Two carrying booms rise from tubular sockets behind the wearer's shoulders. This piece finishes the joint.

- Datum: centre of the socket's mouth, z along the socket.
- Socket: tube 26 mm outside, its cut end at z = 0.
- Boom: tube 22 mm outside, leaving the mouth; its bend begins at z = 18.
- Cross pin: 6 mm, at z = -18, running sideways. It lies 1.5 mm ahead of the axis on one side of the product and 1.5 mm behind it on the other.
- The pin has 33.1 mm between head and clip, which must be taken up.
- The cut end must not touch the wearer or snag clothing.
- Load: knocks, and a 1 m fall of the product. The boom's load doesn't pass through it.
- Outdoors, -20 to 50 °C.
- 4,000 a year, preferably one piece for both sides.

A sleeve 33 mm across fills the pin's span, so head and clip sit close to its sides instead of rattling on a 26 mm tube.

Glass-filled nylon stands knocks and weather, and 4,000 a year suit a small mould. The piece is moulded along its axis. Bore and outside lean the same way by about 0.7 degrees, so the wall stays about 3 mm throughout.

The bore starts at 26.2 mm, a slip fit on the socket, and reaches 30 mm down, well past the pin. At the top a lip 3 mm thick closes over the tube's cut end, leaving 0.3 mm round the boom. Its outer edge has a 3 mm radius for the sake of the wearer's clothes.

The 6.2 mm pin hole is drilled after moulding, 18 mm below the mouth and 1.5 mm off the axis. Turned half round, the same piece fits the other side.

The model, in build123d:

```python
"""Socket collar. Slips over the socket, an end of the yoke's tube with its mouth at z = 0, and covers its cut edge."""

import math
from build123d import *

DRAFT = 0.75
YOKE_D = 26
BOOM_D = 22
BOOM_PIN_HOLE_D = 6.2
BOOM_PIN_DOWN = 18
BOOM_PIN_OFF = 1.5  # ahead of the axis on the right, behind it on the left: each boom pins one way only, in its own socket
COLLAR_D, COLLAR_L, COLLAR_LIP = 33, 30, 3


def outline(corners, holes=()):
    """A polygon whose corners (x, y, radius) are rounded, with round holes (x, y, diameter)."""
    with BuildSketch(mode=Mode.PRIVATE) as sketch:
        with BuildLine():
            FilletPolyline(*(c[:2] for c in corners), radius=[c[2] for c in corners], close=True)
        make_face()
        for x, y, d in holes:
            with Locations((x, y)):
                Circle(d / 2, mode=Mode.SUBTRACT)
    face = sketch.face()
    return face if face.normal_at().Z > 0 else -face


def collar_moulding():
    lean, bore, lip = COLLAR_L * math.tan(math.radians(DRAFT)), YOKE_D / 2 + 0.1, BOOM_D / 2 + 0.3
    return turned((bore + lean, -COLLAR_L, 0.5), (COLLAR_D / 2, -COLLAR_L), (COLLAR_D / 2 - lean, COLLAR_LIP, 3),
                  (lip, COLLAR_LIP), (lip + 0.1, 0), (bore, 0))


def turned(*corners):
    """A round part from its half section (radius, z, corner radius)."""
    with BuildPart() as part:
        revolve(Plane.XZ.location * outline([(*c, 0)[:3] for c in corners]), Axis.Z)
    return part.part


with BuildPart() as collar:
    add(collar_moulding())
    with Locations((0, BOOM_PIN_OFF, -BOOM_PIN_DOWN)):
        Cylinder(BOOM_PIN_HOLE_D / 2, 2 * COLLAR_D, rotation=(0, 90, 0), mode=Mode.SUBTRACT)

result = collar.part
```
